Eight range sensors must look out level from the top of a drone, one every 45°. Design the housing that holds them, 60 a year.

Datum is its vertical axis, at the underside. Each sensor is 29 mm square with 5 mm corners, its sides hollowed by 2.5 mm to a radius of 14 mm, and 16 mm deep, with a flange 32 mm wide, 29 high and 3 thick at its back. Put the flange's back 43.2 mm from the axis, the sensor's centre at z = 25.2. A plug stands on its back.

Below is a pedestal, with 2.9 mm tapping screws at (±20, ±29) and a 20 mm cable port on the axis. Further down, screws at (±36, ±12) must be reached by a key with a 4 mm shaft. Inside goes a 66 mm round board on four 2.2 mm screws, 19 mm from the axis on x and y. A flat lid closes the top at z = 40, with 2.2 mm screws at (±45.7, ±18.9).

Rain may get in and must get out. The pedestal has drains at its foot, and a collar and a seal keep water from its port.

The sensors' pockets open upward and would leave a mould without slides, but the corners' notches and the lugs' hollows face sideways and would need them. Nylon powder printing makes it all in one piece without tooling, which suits 60 a year.

The housing is an octagon, 98 mm across its flats and 40 mm high. Each sensor slides down a slot from above, with 0.6 mm of play across its flange, until it rests on a sill. The lid then shuts it in, so no sensor needs screws. Each window's sill follows the sensor's outline, its sides run straight up to let the sensor in, and a recess behind each slot clears the plug.

The floor is 3 mm thick. Four posts lift the board to z = 9, and take its screws in 1.7 mm holes; the lid's screws bite in the same size. The 4.5 mm key holes in the floor double as drains.

The foot is stepped in to 92 mm and has four rounded lugs. The corners carry shallow notches.

The model, in build123d:

```python
"""Sensor carrier."""

from functools import cache
from math import cos, radians, sin, sqrt
from build123d import *

PRINT_PLAY = 0.6
CANOPY_PORT = 20
POST_XY = (36, 12)
KEY_HOLE = 4.5
CARRIER_SCREW_XY = (20, 29)
CARRIER_H = 40
CARRIER_R = 49
CARRIER_FLOOR = 3
HEADS = 8
HEAD = 29
HEAD_FLANGE = (32, 3)
HEAD_R = 43.2
HEAD_Z = 25.2
LID_SCREW_R = 49.5
HUB_BOARD_SCREW = 19
HUB_BOARD_Z = 9
HEAD_WAIST, HEAD_WAIST_D, HEAD_CORNER = 2.5, 28, 5  # each side of a head is hollowed between its emitters
SIDES = (1, -1)
CLEAR = {2.2: 2.4, 2.5: 2.8, 3: 3.4, 4: 4.5, 5: 5.5}


def outline(corners):
    """A closed sketch through corners (u, v) or (u, v, radius)."""
    turn = sum(a[0] * b[1] - a[1] * b[0] for a, b in zip(corners, corners[1:] + corners[:1]))
    with BuildSketch() as sketch:
        Polygon(*[c[:2] for c in (corners if turn > 0 else corners[::-1])], align=None)
        for u, v, radius in (c for c in corners if len(c) == 3):
            fillet(sketch.vertices().sort_by_distance((u, v, 0))[0], radius)
    return sketch.sketch


def both_sides(half):
    """Corners on the side of +u, and their mirror images."""
    return half + [(-c[0], *c[1:]) for c in half[::-1]]


def octagon(width, height, chamfer, radius=0):
    u, v, r = width / 2, height / 2, (radius,) if radius else ()
    return outline(both_sides([(u - chamfer, -v, *r), (u, chamfer - v, *r), (u, v - chamfer, *r), (u - chamfer, v, *r)]))


def oblong(width, height, radius=0.0, at=(0, 0), angle=0):
    with BuildSketch() as sketch, Locations(at):
        RectangleRounded(width, height, radius, rotation=angle) if radius else Rectangle(width, height, rotation=angle)
    return sketch.sketch


def disc(diameter, at=(0, 0)):
    with BuildSketch() as sketch, Locations(at):
        Circle(diameter / 2)
    return sketch.sketch


def prism(sketch, axis, start, end, mode=Mode.ADD):
    """Extrudes a sketch, or several, along an axis. It is drawn in y, z for X; in x, z for Y; in x, y for Z."""
    plane = {"X": Plane.YZ.offset(start), "Y": Plane.XZ.offset(-end), "Z": Plane.XY.offset(start)}[axis]
    faces = [plane * f for s in (sketch if isinstance(sketch, list) else [sketch]) for f in s.faces()]
    extrude(faces, end - start, dir=plane.z_dir, mode=mode)


def pocket(sketch, axis, start, end):
    prism(sketch, axis, start, end, Mode.SUBTRACT)


def outward(sketch, angle, start, depth, mode=Mode.ADD):
    """Extrudes an upright sketch away from the z axis, in the direction of an angle."""
    place = Rot(0, 0, angle) * Plane.YZ.offset(start).location
    extrude((place * sketch).faces(), depth, dir=tuple(polar(1, angle)), mode=mode)


def four(u, v):
    return [(a * u, b * v) for a in SIDES for b in SIDES]


def polar(radius, angle):
    return radius * cos(radians(angle)), radius * sin(radians(angle))


def flat_holes(points, d=CLEAR[3]):
    return [disc(d, p) for p in points]


def eight_sided(apothem, radius=0):
    return octagon(2 * apothem, 2 * apothem, apothem * (2 - sqrt(2)), radius)


HEAD_ANGLES = [360 / HEADS * k for k in range(HEADS)]
LID_SCREWS = four(*polar(LID_SCREW_R, 180 / HEADS))
HUB_BOARD_SCREWS = [polar(HUB_BOARD_SCREW, a) for a in HEAD_ANGLES[::2]]


@cache
def make_sensor_carrier():
    """The heads, which are the sensors, slide down into its slots, and the lid shuts them in."""
    with BuildPart() as carrier:
        sill, wall = HEAD_Z - HEAD / 2, HEAD_R - PRINT_PLAY / 2
        prism([eight_sided(CARRIER_R - 3, 3)], "Z", 0, sill - 3)
        prism(eight_sided(CARRIER_R, 3), "Z", sill - 3, CARRIER_H)
        pocket(eight_sided(wall - 2), "Z", CARRIER_FLOOR, CARRIER_H)
        window = oblong(HEAD + PRINT_PLAY, 2 * HEAD, HEAD_CORNER, (0, sill - PRINT_PLAY / 2 + HEAD)) - disc(HEAD_WAIST_D - PRINT_PLAY, (0, sill + HEAD_WAIST - HEAD_WAIST_D / 2))  # its sill follows the head
        for angle in HEAD_ANGLES:
            turn = Rot(0, 0, angle)
            pocket(turn * oblong(HEAD_FLANGE[1] + PRINT_PLAY, HEAD_FLANGE[0] + PRINT_PLAY, at=(HEAD_R + HEAD_FLANGE[1] / 2, 0)), "Z", sill, CARRIER_H)
            outward(window, angle, HEAD_R + HEAD_FLANGE[1], 5, Mode.SUBTRACT)
            pocket(turn * oblong(5, 14, at=(wall - 1, 0)), "Z", HEAD_Z - 7, CARRIER_H)  # for the head's plug
            corner = Rot(0, 0, angle + 180 / HEADS)
            for low, high in ((-13, -8), (-5, 5), (8, 13)):
                pocket(corner * oblong(4, 3, at=(CARRIER_R + 4.5, 0)), "Z", HEAD_Z + low, HEAD_Z + high)
        bow = oblong(30, sill - 3, at=(0, (sill - 3) / 2)) & disc(24, (0, 12))
        for angle in HEAD_ANGLES[::2]:  # lugs round the foot
            outward(bow, angle - 180 / HEADS, CARRIER_R - 4.5, 7)
            outward(bow & disc(20, (0, 12)), angle - 180 / HEADS, CARRIER_R - 1.5, 4, Mode.SUBTRACT)
        prism(flat_holes(HUB_BOARD_SCREWS, 6), "Z", CARRIER_FLOOR, HUB_BOARD_Z)
        pocket(flat_holes(HUB_BOARD_SCREWS, 1.7), "Z", 1.5, HUB_BOARD_Z)
        pocket(flat_holes(LID_SCREWS, 1.7), "Z", CARRIER_H - 7, CARRIER_H)
        pocket(flat_holes(four(*CARRIER_SCREW_XY)) + [disc(CANOPY_PORT)], "Z", 0, CARRIER_FLOOR)
        pocket(flat_holes(four(*POST_XY), KEY_HOLE), "Z", 0, CARRIER_FLOOR)  # they drain it too
    return carrier.part


result = make_sensor_carrier()
```
